- Standing dish of a desk phone holder. The upper body turns on it, and a tripod screws in from below.
- Datum: turning axis, desk at z = 0.
- Four soft soles, 0.5 mm thick, with 2.8 mm pegs 2.3 mm long, on a 30.7 mm radius at 45° to the x axis.
- Brass tripod insert on the axis, z 2.0 to 9.4, 9 mm across with a 10.5 mm top flange. The tripod plate must bear on the brass.
- Steel ring 58/38 × 2.5 mm, its top at z 11.2 under the hub's flange.
- Hub: bore of 13.2 mm from z 9.4 up, a key slot at 270°, and three pilot holes for 2 mm screws, opening downward at z 10.4 on a 14.5 mm radius at 90°, 210° and 330°.
- Turning body: underside at z 17.6, with a lip of 35.8 mm outer radius down to z 15.6. Stay within 38.8 mm radius.
- A hand leans on top with 100 N, perhaps off centre.
- Indoors; screw heads hidden by a 37/22 mm adhesive ring.
- 50,000 a year.

The base is one ABS moulding with 2 mm walls, since dish, feet and all seats draw in one direction. The rim is 38.4 mm in radius and clears the body's lip by about 0.6 mm.

Each foot is a hollow cone that leans outward toward the desk. A central 100 N puts 25 N on each. The 2.6 mm holes grip the 2.8 mm pegs.

The insert is moulded in, so plastic fills its neck. The lower boss stops at z 2.4, which leaves the brass 0.4 mm proud: a tightened screw then pulls brass against plate and can't jack the insert out. Six gussets brace this boss. Above the floor it continues 13 mm across and centres the hub, with a 1.4 mm key beside it.

The screw heads sit in wells at z 8.9. A rib at 30.5 mm radius ends 0.3 mm under the turning body and catches it when the hand leans to one side. A 0.3 mm recess takes the adhesive ring.

The model, in FreeCAD:

```python
"""Base."""

import math
import FreeCAD as App
import Part
from FreeCAD import Vector

WALL = 2.0
RIB = 1.2
DRAFT = 1.0
RIB_DRAFT = 0.6
GAP = 0.1  # between mouldings that meet
LEAD_IN = 0.3
ROOT_ROUND = 0.5  # in inside corners
CLEAR_D = 2.3
WELL_D = 4.6
BASE_R, BASE_Z, SEAM_Z, BASE_ROUND, RIM_ROUND, FOOT_BLEND = 38.4, 6.7, 17.0, 6.0, 0.4, 0.8
BASE_FLOOR_Z = BASE_Z + WALL
FEET, FOOT_ANGLE = 4, 45
FOOT_CIRCLE_R = 30.7
TIP_H = 0.5
FOOT = [(TIP_H, 0, 2.6), (1.3, 0.3, 3.5), (2.7, 0.7, 4.5), (4.5, 1.0, 5.4), (BASE_Z, 1.3, 6.2), (9.2, 1.6, 6.9)]  # height, lean inward, radius
TIP_HOLE_D = 2.6
TIP_HOLE_DEPTH = 2.5
FOOT_CORE_Z = 4.5
GLIDE_R, GLIDE_GAP, GLIDE_ARC = 30.5, 0.3, 64  # a rib that catches the chassis under a heavy hand
HUB_SCREWS, HUB_SCREW_R, HUB_SCREW_ANGLE = 3, 14.5, 90
HUB_SCREW_Z, HUB_SEAT_Z, SCREW_CUP_D = 8.9, 10.4, 7.4
KEY_W, KEY_ANGLE = 1.4, 270  # clocks the hub
COVER_D = 37.0
COVER_HOLE_D = 22.0
COVER_RECESS = 0.3
TRIPOD_D = 6.35
INSERT_D, INSERT_L, INSERT_FLANGE_D, INSERT_FLANGE_T = 9.0, 7.4, 10.5, 1.0
INSERT_NOSE_D, INSERT_NOSE_L, INSERT_NECK_D, INSERT_NECK_Z, INSERT_NECK_W = 8.6, 1.0, 8.2, 3.0, 1.5
TRIPOD_Z, TRIPOD_SEAT_D = 2.0, 14.0  # the feet leave 52 clear at this height
INSERT_PROUD = 0.4  # the screw draws a plate against the brass, and so can't jack it out
INSERT_BOSS_D, INSERT_BOSS_Z, INSERT_VENT_D, GUSSETS, GUSSET_R = 13.0, 11.0, 8.0, 6, 10.5
SEAM_GAP = 0.6
UNDER_Z = SEAM_Z + SEAM_GAP

ORIGIN = Vector(0, 0, 0)
X_AXIS = Vector(1, 0, 0)
Z_AXIS = Vector(0, 0, 1)


def tan(degrees):
    return math.tan(math.radians(degrees))


def polar(radius, degrees):
    return radius * math.cos(math.radians(degrees)), radius * math.sin(math.radians(degrees))


HUB_BOSSES = [polar(HUB_SCREW_R, HUB_SCREW_ANGLE + 360 * k / HUB_SCREWS) for k in range(HUB_SCREWS)]
TIPS = [polar(FOOT_CIRCLE_R, FOOT_ANGLE + 360 * k / FEET) for k in range(FEET)]


def post(d, z_tip, z_root, at=(0, 0), draft=RIB_DRAFT):
    """A boss or a core pin: d across at its tip, and wider by its draft toward its root."""
    height = abs(z_root - z_tip)
    base = Vector(*at, min(z_tip, z_root))
    if not draft:
        return Part.makeCylinder(d / 2, height, base)
    r_tip, r_root = d / 2, d / 2 + height * tan(draft)
    if z_tip < z_root:
        return Part.makeCone(r_tip, r_root, height, base)
    return Part.makeCone(r_root, r_tip, height, base)


def rib(a, b, t, z_root, z_tip, draft=RIB_DRAFT):
    """A straight rib from a to b, t thick at its root."""
    (ax, ay), (bx, by) = a, b
    height = abs(z_tip - z_root)
    less = height * tan(draft)
    x, z = math.dist(a, b) / 2, t / 2
    # A wedge narrows along its own y
    wedge = Part.makeWedge(-x, 0, -z, -z + less, -x + less, x, height, z, z - less, x - less)
    turn = App.Rotation(Z_AXIS, math.degrees(math.atan2(by - ay, bx - ax)))
    stand = App.Rotation(X_AXIS, 90 if z_tip > z_root else -90)
    wedge.Placement = App.Placement(Vector((ax + bx) / 2, (ay + by) / 2, z_root), turn * stand)
    return wedge


def revolved(points):
    """The solid that a closed outline of (radius, height) points sweeps around the z axis."""
    outline = [Vector(r, 0, z) for r, z in points]
    return Part.Face(Part.makePolygon(outline + outline[:1])).revolve(ORIGIN, Z_AXIS, 360)


def ring_rib(r, t, z_root, z_tip):
    """A round rib of middle radius r, t thick at its tip."""
    more = abs(z_tip - z_root) * tan(RIB_DRAFT)
    return revolved([(r - t / 2 - more, z_root), (r + t / 2 + more, z_root), (r + t / 2, z_tip), (r - t / 2, z_tip)])


def mouth(d, z, way, at=(0, 0), size=LEAD_IN):
    """The lead-in of a bore that runs from z the given way."""
    return post(d - 2 * GAP, z + way * (size + GAP), z - way * GAP, at, 45)


def level(part, z):
    """The part's level faces at height z."""
    return [f for f in part.Faces if f.BoundBox.ZMin > z - GAP / 2 and f.BoundBox.ZMax < z + GAP / 2]


def foot(inset):
    """One foot on the x axis, a round-ended cone that leans outward; or the hollow inside it."""
    sections = []
    for z, lean, r in FOOT:
        if z >= FOOT_CORE_Z or not inset:
            sections.append(Part.Wire(Part.makeCircle(r - inset, Vector(FOOT_CIRCLE_R - lean, 0, z))))
    return Part.makeLoft(sections, True, False, False, 8)


def feet(inset):
    """All the feet, or their hollows."""
    one = foot(inset)
    return [one.rotated(ORIGIN, Z_AXIS, FOOT_ANGLE + 360 * k / FEET) for k in range(FEET)]


def dish(inset, top):
    """The solid inside the dish's outer face, or inside a face that lies inset behind it."""
    wall_r = lambda z: BASE_R - inset - (SEAM_Z - z) * tan(DRAFT)
    low = BASE_Z + inset

    def corner(radius, z, start, end):
        """Three points of an arc that touches the wall, with its centre at height z."""
        centre = wall_r(z) - radius / math.cos(math.radians(DRAFT))
        points = []
        for angle in (start, (start + end) / 2, end):
            dr, dz = polar(radius, angle)
            points.append(Vector(0, centre + dr, z + dz))
        return points

    bottom = corner(BASE_ROUND - inset, low + BASE_ROUND - inset, -90, -DRAFT)
    rim = [Vector(0, wall_r(top), top)]
    if not inset:
        rim = corner(RIM_ROUND, top - RIM_ROUND, -DRAFT, 90)
    edges = [Part.Arc(*bottom).toShape(), Part.makeLine(bottom[-1], rim[0])]
    if not inset:
        edges.append(Part.Arc(*rim).toShape())
    edges += Part.makePolygon([rim[-1], Vector(0, 0, top), Vector(0, 0, low), bottom[0]]).Edges
    return Part.Face(Part.Wire(edges)).revolve(ORIGIN, Z_AXIS, 360)


def make_tripod_insert():
    """Knurled on both lands, and tapped 1/4-20 UNC right through."""
    flange, neck = INSERT_L - INSERT_FLANGE_T, INSERT_NECK_Z
    return revolved([
        (TRIPOD_D / 2, 0), (INSERT_NOSE_D / 2 - LEAD_IN, 0), (INSERT_NOSE_D / 2, LEAD_IN), (INSERT_NOSE_D / 2, INSERT_NOSE_L),
        (INSERT_D / 2, INSERT_NOSE_L + (INSERT_D - INSERT_NOSE_D) / 2), (INSERT_D / 2, neck), (INSERT_NECK_D / 2, neck),
        (INSERT_NECK_D / 2, neck + INSERT_NECK_W), (INSERT_D / 2, neck + INSERT_NECK_W), (INSERT_D / 2, flange),
        (INSERT_FLANGE_D / 2, flange), (INSERT_FLANGE_D / 2, INSERT_L), (TRIPOD_D / 2, INSERT_L)])


base = dish(0, SEAM_Z).fuse(feet(0))
base = base.makeFillet(FOOT_BLEND, [e for e in base.Edges
                                    if isinstance(e.Curve, Part.BSplineCurve) and e.BoundBox.ZMin > FOOT_CORE_Z])
base = base.cut(dish(WALL, UNDER_Z))

# The catching rib runs between the feet's hollows
glide = ring_rib(GLIDE_R, RIB, BASE_FLOOR_Z, UNDER_Z - GLIDE_GAP)
glide = glide.rotated(ORIGIN, Z_AXIS, FOOT_ANGLE)  # keeps the seam in a gap
width = 2 * GLIDE_R * math.sin(math.radians(360 / FEET - GLIDE_ARC) / 2)
for x, y in TIPS:
    glide = glide.cut(rib((x * 0.7, y * 0.7), (x * 1.1, y * 1.1), width, UNDER_Z, BASE_Z, DRAFT))
base = base.fuse(glide)

# Tripod boss: below, it reaches down between the feet on gussets; above, it pilots and keys the hub
seat_z = TRIPOD_Z + INSERT_PROUD
boss = post(TRIPOD_SEAT_D, seat_z, BASE_Z, draft=DRAFT)
# Each rib runs right across, and makes two gussets
ribs = [rib(polar(GUSSET_R + 1, angle + 180), polar(GUSSET_R + 1, angle), RIB, BASE_Z, seat_z)
        for angle in (360 * k / GUSSETS for k in range(GUSSETS // 2))]
slope = post(TRIPOD_SEAT_D - 1, seat_z, BASE_Z, draft=40).rotated(ORIGIN, Z_AXIS, 180 / GUSSETS)
gussets = ribs[0].fuse(ribs[1:]).common(slope)
base = base.fuse(boss.fuse(gussets).removeSplitter())
base = base.fuse(post(INSERT_BOSS_D, INSERT_BOSS_Z, BASE_FLOOR_Z))
base = base.fuse(rib((0, 0), polar(INSERT_BOSS_D / 2 + WALL, KEY_ANGLE), KEY_W, BASE_FLOOR_Z, INSERT_BOSS_Z - 0.5))
for at in HUB_BOSSES:
    base = base.fuse(post(SCREW_CUP_D, HUB_SEAT_Z, BASE_FLOOR_Z, at, DRAFT))
floor = level(base, BASE_FLOOR_Z)[0]
inner_wires = [w for w in floor.Wires if not w.isSame(floor.OuterWire)]
base = base.makeFillet(ROOT_ROUND, [e for wire in inner_wires for e in wire.Edges])

# Hollows and holes, and the cover's recess
for hollow in feet(WALL):
    base = base.cut(hollow)
for at in TIPS:
    base = base.cut(post(TIP_HOLE_D, TIP_H + TIP_HOLE_DEPTH, 0, at, 0))
    base = base.cut(mouth(TIP_HOLE_D, TIP_H, 1, at))
# The insert is moulded in, so the plastic fills its neck and knurls; a long screw runs on through it
base = base.cut(make_tripod_insert().translated(Vector(0, 0, TRIPOD_Z)))
base = base.cut(post(TRIPOD_D, TRIPOD_Z, SEAM_Z, draft=0))
base = base.cut(post(INSERT_VENT_D, TRIPOD_Z + INSERT_L, SEAM_Z, draft=DRAFT))
for at in HUB_BOSSES:
    base = base.cut(post(WELL_D, HUB_SCREW_Z, BASE_Z, at, DRAFT))
    base = base.cut(post(CLEAR_D, HUB_SEAT_Z, BASE_Z, at, DRAFT))
recess = Part.makeCylinder(COVER_D / 2 + 2 * GAP, COVER_RECESS, Vector(0, 0, BASE_Z))
recess = recess.cut(Part.makeCylinder(COVER_HOLE_D / 2 - 2 * GAP, COVER_RECESS, Vector(0, 0, BASE_Z)))
base = base.cut(recess)

result = base
Part.show(result)
```
